- Carries and turns one driven wheel of a rail cart. Datum: the wheel's middle plane; "inner" is toward the reducer.
- Wheel hub: 120 mm long, centred, bore 90 mm, pressed on, with a 25 x 14 x 100 key.
- Two bearings, 80 mm bore and 33 mm wide, centred 105 mm either side. Each is held by an M80 x 2 lock nut, 18 mm thick. A loose spacer, 28.5 mm long, 80.1 mm in bore and 100 mm outside, stands between the wheel's hub and the outer bearing.
- Coupling hub: bore 60 mm, from 170 to 252 mm on the inner side, with an 18 x 11 x 70 key.
- Seals on the inner side: one runs on 100 mm diameter between wheel and bearing, one on 75 mm at 150 to 160 mm.
- Load: 71 kN at the wheel, 2,450 N m through the coupling, 18.5 rpm.
- 80 a year.

Every part must slide on from one end or the other, so the diameters fall away from a single 100 mm collar. The collar stops the wheel and the inner bearing, and the inner seal runs on it.

Outward follow the 90.08 mm wheel seat, an 80.02 mm journal and the thread. Inward come a journal and thread, a 75 mm land for the second seal, and the 60.06 mm coupling seat. Overall length is 396 mm.

Bending is worst under the wheel: 71 x 0.21 / 4 = 3.7 kN m. Taking the keyed seat as an 81 mm round gives 71 MPa. Torsion is worst at the coupling. Taken as a 53 mm round below its 7 mm keyseat, it sees 84 MPa.

Pre-hardened 42CrMo4 bar carries both without heat treatment after machining, which could warp the shaft. It is turned, the two keyseats are milled, and the seats are ground. Four inner corners lie beside the ground seats: both sides of the collar, the outer end of the wheel seat, and the coupling seat's shoulder. No grinding wheel cuts a sharp corner, and cracks would start there, so each has a 0.6 mm radius. That clears the bearing's 2 mm corner and the 1 mm chamfers in the bores of wheel and coupling hub. At the wheel seat's outer end it stops 0.4 mm short of the spacer.

CAD program (OpenSCAD, mm):

```openscad
// Drive shaft.

$fn = 180;

HUB_W = 120;
SEAT_D = 90;
SEAT_TIGHT = 0.08;
COLLAR_D = 100;
WHEEL_KEY = [25, 14, 100];  // DIN 6885 A
WHEEL_KEYWAY = 9;  // depth in shaft
BEARING_D = 80;
BEARING_W = 33;
BEARING_AT = 105;
JOURNAL_D = BEARING_D + 0.02;  // m6
SHOULDER = BEARING_AT - BEARING_W / 2;
JOURNAL_END = BEARING_AT + BEARING_W / 2;
RELIEF_W = 4;
RELIEF_D = 76.8;
SHAFT_END = 144;
LAND_D = 75;
LAND_END = 170;
STUB_D = 60;
STUB_L = 82;
STUB_TIGHT = 0.06;
STUB_KEY = [18, 11, 70];  // DIN 6885 A
STUB_KEYWAY = 7;  // depth in shaft
GRIND_R = 0.6;  // of the inner corners beside the ground seats

driven = true;

function xy(p) = [p[0], p[1]];
function unit(v) = v / norm(v);

// The arc that rounds the square corner p between its neighbours a and b.
function corner_arc(a, p, b, r, steps = 8) =
    let (da = unit(a - p), db = unit(b - p), c = p + r * (da + db))
    [for (i = [0:steps]) let (t = 90 * i / steps) c - r * (db * cos(t) + da * sin(t))];

// A polygon through corners [u, v], or [u, v, radius] where a square one is rounded.
module outline(points) {
    n = len(points);
    polygon([
        for (i = [0:n - 1])
            let (p = points[i])
            each len(p) == 3
                ? corner_arc(xy(points[(i + n - 1) % n]), xy(p), xy(points[(i + 1) % n]), p[2])
                : [p]
    ]);
}

// A round-ended key on the +x side of a shaft along z, standing at its depth in the shaft.
module keyseat(key, depth, d, z) {
    translate([d / 2 - depth, 0, z])
        rotate([90, 0, 90])
            linear_extrude(key[1])
                hull()
                    for (side = [-1, 1])
                        translate([0, side * (key[2] - key[0]) / 2])
                            circle(d = key[0]);
}

// The same corners at the other end of the shaft, in order of z.
function other_end(points) = [
    for (i = [len(points) - 1:-1:0])
        let (p = points[i])
        len(p) == 3 ? [p[0], -p[1], p[2]] : [p[0], -p[1]]
];

// [radius, z], or [radius, z, rounding], from the inner end outward: coupling seat and seal land if driven,
// lock nut, bearing, collar, wheel seat, spacer and bearing, lock nut.
function shaft_profile(driven) =
    let (
        thread = BEARING_D / 2,
        relief = RELIEF_D / 2,
        journal = JOURNAL_D / 2,
        seat = (SEAT_D + SEAT_TIGHT) / 2,
        end = [
            [journal, JOURNAL_END - 2],
            [journal - 1, JOURNAL_END - 1],
            [relief, JOURNAL_END - 1],
            [relief, JOURNAL_END - 1 + RELIEF_W],
            [thread, JOURNAL_END - 1 + RELIEF_W],
            [thread, SHAFT_END - 2],
            [thread - 2, SHAFT_END]
        ],
        stub = driven ? [
            [LAND_D / 2, SHAFT_END],
            [LAND_D / 2, LAND_END - 1],
            [LAND_D / 2 - 1, LAND_END],
            [(STUB_D + STUB_TIGHT) / 2, LAND_END, GRIND_R],
            [(STUB_D + STUB_TIGHT) / 2, LAND_END + STUB_L - 1],
            [STUB_D / 2 - 1, LAND_END + STUB_L]
        ] : [],
        middle = [
            [journal, -SHOULDER, GRIND_R],
            [COLLAR_D / 2 - 1, -SHOULDER],
            [COLLAR_D / 2, 1 - SHOULDER],
            [COLLAR_D / 2, -HUB_W / 2],
            [seat, -HUB_W / 2, GRIND_R],
            [seat, HUB_W / 2 - 2],
            [seat - 1, HUB_W / 2 - 1],
            [journal, HUB_W / 2 - 1, GRIND_R]
        ]
    )
    concat(other_end(concat(end, stub)), middle, end);

profile = shaft_profile(driven);

difference() {
    rotate_extrude()
        outline(concat([[0, profile[0][1]]], profile, [[0, profile[len(profile) - 1][1]]]));
    keyseat(WHEEL_KEY, WHEEL_KEYWAY, SEAT_D, 0);
    if (driven)
        keyseat(STUB_KEY, STUB_KEYWAY, STUB_D, -LAND_END - STUB_L / 2);
}
```
